A lead runs down the front of a gimbal's arm in an open channel 2 mm wide, and this cover hides and protects it. It lies in a recess 7.4 mm wide, 11.4 mm long and 1 mm deep, centred on the channel, and must not stand proud, since a hub turns close below. The 1.2 mm lead lies close under the recess's floor at the top end, and more than 1 mm under it from 6 mm down. The repair bench must be able to lift the cover without marking the arm. It carries no load, works from -10 to 50 C, and is needed 10,000 times a year.

With no load to carry, the cover only has to lie flat and come off again, so I mould it in PC-ABS. It is a strip 7.2 by 11 mm, which leaves 0.1 mm a side in the recess. Its thickness is 0.95 mm, so that 0.05 mm of peelable tape brings it flush.

A key on the back, 1.6 mm wide and 0.5 mm high, drops into the channel. It does not centre the strip: it has 0.2 mm a side there, and the recess's sides stop the strip after 0.1 mm. They do the centring while the tape takes hold, and the key can be left out. It sits in the lower half, from 5.8 to 9.6 mm down, because at the top it would press on the lead. Its sides taper by 5 degrees to leave the mould.

A notch in the lower end, 2.5 mm wide and 0.4 mm deep, takes the blade that lifts the cover.

The part in build123d (millimetres):

```python
"""Arm cover."""

from build123d import *

COVER_T, TAPE = 1, 0.05  # a cover, and its adhesive tape
PRY_SLOT = (2.5, 0.4)
ARM_COVER_W = 7.2  # leaves the arm rims beside the recess, thick enough to mould
ARM_COVER_L = 11
CHANNEL_W = 2


def channel_cover(width, length, channel_w):
    """A strip from its top end at y = 0 down along -y, with its face at z = 0; a key on its back stands loosely in the channel, where the lead lies deep."""
    with BuildPart() as cover:
        Box(width, length, COVER_T - TAPE, align=(Align.CENTER, Align.MAX, Align.MAX))
        with BuildSketch(Plane.XY.offset(TAPE - COVER_T)):
            with Locations((0, -0.7 * length)):
                Rectangle(channel_w - 0.4, 0.35 * length)
        extrude(amount=-0.5, taper=5)
    return cover.part


with BuildPart() as cover:
    add(channel_cover(ARM_COVER_W, ARM_COVER_L, CHANNEL_W))
    with Locations((0, -ARM_COVER_L)):  # for the blade that lifts it
        Box(PRY_SLOT[0], 2 * PRY_SLOT[1], 2 * COVER_T, mode=Mode.SUBTRACT)

result = cover.part
```
